A small DC motor drives a toy-sized gearbox through this pinion, which turns freely at 9,100 rpm on 6 V and about twice that on 12 V; it carries 1 N mm at half the free speed on 6 V, and 4 N mm when stalled on 12 V. From the motor's front face, its 2 mm shaft stands out 8 mm and has a fine 2.08 mm knurl from 2.9 to 4.9 mm, the motor's nose ends at 1.6 mm, the mating nylon wheel (35 teeth, module 0.5, shift −0.35, 11.25 mm away) lies from 5.7 to 6.9 mm, and another gear passes at 9.5 mm. The pinion must slow the wheel 3.5 times, is on the shaft before the motor goes through a 6.25 mm hole, and meets the wheel afterwards, when that is slid on from the shaft's free end; 200,000 a year.

Slowing a 35-tooth wheel 3.5 times means 10 teeth. They are shifted +0.35 against undercut, which also matches the wheel's −0.35. Full-height tips wouldn't pass the 6.25 mm hole, so the addendum is cut to 0.75 module and the tips measure 6.1 mm.

Only about 0.95 mm of wall lies between tooth root and bore, too little to press over a knurl without the risk of splitting. The knurl therefore bites in a plain hub, 5.4 mm across and 2.5 mm long, with 1.7 mm of wall. Under the teeth, the 1.99 mm bore grips the smooth shaft only lightly.

The far end is closed, 0.9 mm thick. It stops the pinion at the right depth in the press, and gives the acetal moulding a central gate, so no weld line runs along the bore. The last 0.8 mm of the teeth runs to a point, and the wheel slides into mesh.

CAD program (CadQuery, mm):

```python
"""Motor pinion. A cap that goes on the shaft as far as its closed end; the teeth stand on z = 0, and the hub hangs under them.
z = 0 lies 4.9 mm from the motor's front face, and z points away from the motor."""

from math import acos, cos, pi, radians, sin, tan
import cadquery as cq

PIN_SLOPE = tan(radians(0.75))  # draft on the outside of the hub; the bore is straight
LEAD_IN = 0.3
MODULE = 0.5
PRESSURE_ANGLE = 20
BACKLASH = 0.1
COUNT, SHIFT, ADDENDUM, DEDENDUM = 10, 0.35, 0.75, 1.45  # shift, addendum and dedendum in modules
POINT_DEPTH = 0.6
POINT_WIDTH = 0.3
MOTOR_PINION_W, MOTOR_POINT_L, PINION_HUB_D, PINION_HUB_L, PINION_END_T = 4, 0.8, 5.4, 2.5, 0.9
MOTOR_PINION_L = MOTOR_PINION_W + PINION_HUB_L
MOTOR_PINION_GRIP = 0.01  # on the plain shaft; the knurl, which carries the torque, lies in the thick hub only
ARBOR_D = 2


def polar(radius, angle):
    return radius * cos(angle), radius * sin(angle)


def toothed(depth=1, width=1):
    """Outline of involute teeth with round roots. depth and width shrink each tooth to that share."""
    alpha, step = radians(PRESSURE_ANGLE), 2 * pi / COUNT
    pitch = MODULE * COUNT / 2
    base, tip, root = pitch * cos(alpha), pitch + MODULE * (SHIFT + ADDENDUM), pitch - MODULE * (DEDENDUM - SHIFT)
    thickness = MODULE * (pi / 2 + 2 * SHIFT * tan(alpha)) - BACKLASH / 2
    start = max(base, root + MODULE / 2)
    radii = [start + (tip - start) * share for share in (0, 0.15, 0.4, 0.7, 1)]
    involute = [(r, thickness / (2 * pitch) + tan(alpha) - alpha - tan(acos(base / r)) + acos(base / r)) for r in radii]
    flank = [(start + (r - start) * depth, half * width) for r, half in involute]
    outline = cq.Workplane("XY")
    for tooth in range(COUNT):
        middle = tooth * step
        rising = [polar(r, middle - half) for r, half in flank]
        falling = [polar(r, middle + half) for r, half in reversed(flank)]
        outline = (
            outline.spline(rising)
            .lineTo(*falling[0])
            .spline(falling)
            .threePointArc(polar(root, middle + step / 2), polar(start, middle + step - flank[0][1]))
        )
    return outline.close()


def gear_pinion(width, point):
    """A pinion that stands on z = 0; at its upper end the teeth run to a point, which turns the mating wheel into mesh."""
    full = toothed().translate((0, 0, width - point)).val()
    pointed = toothed(depth=POINT_DEPTH, width=POINT_WIDTH).translate((0, 0, width)).val()
    tips = cq.Solid.makeLoft([full, pointed], True)
    return toothed().extrude(width - point).union(cq.Workplane(obj=tips))


hub = (
    cq.Workplane("XZ")
    .polyline([
        (0, -PINION_HUB_L),
        (PINION_HUB_D / 2 - PINION_HUB_L * PIN_SLOPE, -PINION_HUB_L),
        (PINION_HUB_D / 2, 0),
        (0, 0),
    ])
    .close()
    .revolve(360, (0, 0), (0, 1))
    .faces("<Z").edges().chamfer(LEAD_IN)
)

pinion = (
    gear_pinion(MOTOR_PINION_W, MOTOR_POINT_L)
    .union(hub)
    .faces("<Z").workplane(origin=(0, 0, 0))
    .hole(ARBOR_D - MOTOR_PINION_GRIP, MOTOR_PINION_L - PINION_END_T)
    .faces("<Z").edges(cq.selectors.RadiusNthSelector(0)).chamfer(LEAD_IN)
)

result = pinion
```
